A steel pin carries the float arm of a pool cleaner. It slides in through a hole in the body's flank, and something must keep it from sliding out again.

Distances are from the flank's outer face, inward.

- Hole: 8.0 mm at the inside, 8.1 mm at the outside, in a rigid wall 2.8 mm thick.
- Pin: 6 mm across, in line with the hole, its end 5.8 mm in. It weighs 9 g and may drift by a millimetre.
- The arm's load goes into other parts; only the pin's own weight and shaking reach this piece.
- The owner takes it out and puts it back at the poolside when the float is changed.
- Outside it should stand out by less than 3 mm and have no sharp edge.
- Chlorinated water, sun.
- Quantity: 50,000 a year.

With 0.09 N of pin weight to hold, ease of removal decides the design. A screw would need a thread in a 2.8 mm wall, and a tool. A soft plug needs neither, so I mould one in TPU.

Its stem is 8 mm thick, to fill the hole. Behind the wall a bead stands out by 0.5 mm all round, with a tapered nose in front to start it. A blind bore of 3.6 mm makes the stem hollow, so that the bead can fold inward on its way through.

The stem ends 5.4 mm in, 0.4 mm short of the pin. A drifting pin closes that gap and leans on the plug, but at rest with 0.09 N at most, and the bead's square back has some 13 mm² of wall to hold the plug by. The head, 12 mm across and 1.8 mm high with a rounded edge, stops it at the flank and gives a fingernail something to lift.

The mould parts along the plug's axis, since bead and head are undercuts in the other direction; a core pin forms the bore.

The model, in CadQuery:

```python
"""Pin plug. Z = 0 is the flank's outer face, and +Z points outward, so depths into the wall are negative."""

import cadquery as cq

WALL = 2.8
PLUG_D = 8
PLUG_HEAD_D = 12
PLUG_BEAD = 0.5
PLUG_BORE = 3.6

# It keeps the float's pin in; with the plug pulled, the pin slides out and frees arm and float as one spare
r, bore, end = PLUG_D / 2, PLUG_BORE / 2, -WALL - 2.6

result = (
    cq.Workplane("XZ")
    .polyline(
        [
            (0, -1),
            (bore - 0.1, -1),
            (bore, end),
            (r - 0.6, end),
            (r + PLUG_BEAD, -WALL - 0.6),
            (r + PLUG_BEAD, -WALL),
            (r, -WALL),
            (r, 0),
            (PLUG_HEAD_D / 2, 0),
            (PLUG_HEAD_D / 2, 1.6),
            (0, 1.8),
        ]
    )
    .close()
    .revolve(360, (0, 0, 0), (0, 1, 0))
    .edges("%CIRCLE")
    .edges(">Z")
    .fillet(0.8)
)
```
